- Rear half of a clamp that fixes a bracket to a horizontal square tube without drilling it.
- The tube is steel, 35 x 35 mm with a 2.5 mm wall and corners rounded to 4 mm outside, and is painted.
- Datum: the centre of the screw pattern, on the tube's rear face. The tube lies from 14.5 mm below to 20.5 mm above it.
- Four M6 screws come through from the bracket in front, 18 mm apart along the tube and 80 mm apart in height. They end 8 mm behind the tube's rear face. Allow 2 kN of pull in each.
- The screws are tightened from the front only, so nothing loose may need holding behind.
- Indoor use, with dust and sparks. 20 a year.

Since the screws are turned only from the front, the plate itself must be the nut. Start the upper two screws before it goes on the tube, through the bracket and 3 mm into the plate. That leaves 35 + 8 - 3 = 40 mm between the two, so they pass over the 35 mm tube from above, and the plate hangs on these screws while the lower two are put in from the front. No hand is needed behind. The plate has four M6 threads, and at 12 mm thick it takes the full 8 mm of screw with the tips kept inside.

Bending is the other check. The tube's rear face is flat only from 4 mm inside its edge. The lower pair of screws pulls with 4 kN, 29.5 mm below that flat, which makes 118 N m. On a section of 38 x 12 mm that is about 129 MPa. Aluminium 6061-T6 yields near 275 MPa, so it will do; an 8 mm plate would reach about 291 MPa and yield. This holds for 2 kN in each screw, so tighten them to 2.4 N m: the 10 N m that is usual for M6 would pull with about 8 kN and bend the plate.

The outline is a plain rectangle, 38 x 112 mm, which leaves 10 mm from each screw to the side and 16 mm to the end. It is laser-cut, then drilled and tapped.

CAD program (FreeCAD, mm):

```python
"""Pointer clamp plate. The brief's datum lies at x = 73, y = 0, z = 0; y points to the rear."""

import FreeCAD as App
import Part
from FreeCAD import Vector

BACK = Vector(0, 1, 0)
BRACKET_H = 112
CLAMP_PLATE_T = 12
BRACKET_BOLTS = [(x, z) for x in (64, 82) for z in (-40, 40)]

mid_x = (BRACKET_BOLTS[0][0] + BRACKET_BOLTS[-1][0]) / 2
plate = Part.makeBox(38, CLAMP_PLATE_T, BRACKET_H, Vector(mid_x - 38 / 2, 0, -BRACKET_H / 2))
corners = [e for e in plate.Edges if e.BoundBox.YLength > CLAMP_PLATE_T / 2]
plate = plate.makeFillet(2, corners)

holes = [Part.makeCylinder(6 / 2, CLAMP_PLATE_T, Vector(x, 0, z), BACK) for x, z in BRACKET_BOLTS]
plate = plate.cut(holes)

result = plate
Part.show(result)
```
